On top of a microscope's base, a part is needed that bridges an opening and carries the focus drive hanging in it. Positions are x, y from the optical axis, with y to the rear. The base's flat pad is 144 mm wide, begins at y = -165 and has M4 threads at (±45, -140), (-26, -102), (34, -102), (-26, -74) and (34, -74). A guide post hangs below by M5 threads at x = -6 and 16, y = -96 and -80; a gear plate hangs by M4 threads at (-29, -139) and (-29, -123). A focus bar with its rack, x -14.5 to 20 and y -149.5 to -117, slides vertically through. Another housing starts at y = -55. The post and what it carries weigh about 2 kg, and a hand at the end of travel adds 115 N between post and gear plate. It is in view; 300 a year.

This is a flat bridge with accurate holes, so I mill it from 6 mm aluminium plate and powder coat it, since it shows. The underside and the countersinks are masked and stay bare: a coat below would be uneven enough to tilt the post, and in either place it would creep under the screws' pull.

It covers the pad's full 144 mm width and runs from y = -165 to -60, which leaves 5 mm to the housing behind. The corners have a 10 mm radius. The window for the focus bar is 38.5 x 36.5 mm and leaves 2 mm round the bar and its rack.

Eight M4 and four M5 holes are countersunk from above, so the top stays flat and the guide post can be fitted to the plate before it goes on the base. The post hangs between base screws 60 mm apart. With the hand's 115 N and 20 N of weight at mid-span the moment is 2,025 N mm; across the strip, less the M5 heads, that is about 10 MPa. Thickness is therefore set by the countersinks and by stiffness, not by strength.

The model, in CadQuery:

```python
"""Deck plate."""

import cadquery as cq


def both(half, middle=0):
    """From one side to the other."""
    return (middle - half, middle + half)


def grid(xs, ys):
    return [(x, y) for x in xs for y in ys]


METRIC = {2: (0.4, 2.4, 3.8, 4.3), 2.5: (0.45, 2.9, 4.5, 5.2), 3: (0.5, 3.4, 5.5, 6.2), 4: (0.7, 4.5, 7, 7.8),
          5: (0.8, 5.5, 8.5, 9.5), 6: (1, 6.6, 10, 11), 8: (1.25, 9, 13, 14.5), 10: (1.5, 11, 16, 17.5)}
SUNK_HEAD = 2.24  # ISO 10642 head, in diameters
SEAT_HALF = 72
SEAT_Y = (-165, 176)
RACK_T = 4.5
FOCUS_X = 5
FOCUS_GUIDE_H = 13
POST_X = (-16, 24)
POST_Y = (-104, -72)
POST_SCREWS = grid(both(11, FOCUS_X), (-96, -80))
SLIDE_X = both(15, FOCUS_X)
SLIDE_Y = (-149, POST_Y[0] - FOCUS_GUIDE_H)
GEAR_PLATE_SCREWS = grid([-29], (-139, -123))
DECK_T, DECK_Y, DECK_SCREWS = 6, (SEAT_Y[0], -60), [*grid(both(45), [-140]), *grid(both(30, sum(POST_X) / 2), (-102, -74))]  # four lie close round the post


def block(xs, ys, zs, r):
    """A block between limits, with its edges along one axis rounded."""
    return (
        cq.Workplane("XY", origin=(sum(xs) / 2, sum(ys) / 2, zs[0]))
        .rect(xs[1] - xs[0], ys[1] - ys[0])
        .extrude(zs[1] - zs[0])
        .edges("|Z")
        .fillet(r)
    )


deck = block(both(SEAT_HALF), DECK_Y, (0, DECK_T), r=10)
deck = deck.cut(
    block((SLIDE_X[0] - RACK_T - 2, SLIDE_X[1] + 2), (SLIDE_Y[0] - 2.5, SLIDE_Y[1] + 2), (0, DECK_T), r=2.5)
)
deck = (
    deck.faces(">Z")
    .workplane(origin=(0, 0, DECK_T))
    .pushPoints([*DECK_SCREWS, *GEAR_PLATE_SCREWS])
    .cskHole(METRIC[4][1], SUNK_HEAD * 4, 90)
)
deck = (
    deck.faces(">Z")
    .workplane(origin=(0, 0, DECK_T))
    .pushPoints(POST_SCREWS)
    .cskHole(METRIC[5][1], SUNK_HEAD * 5, 90)
)

result = deck
```
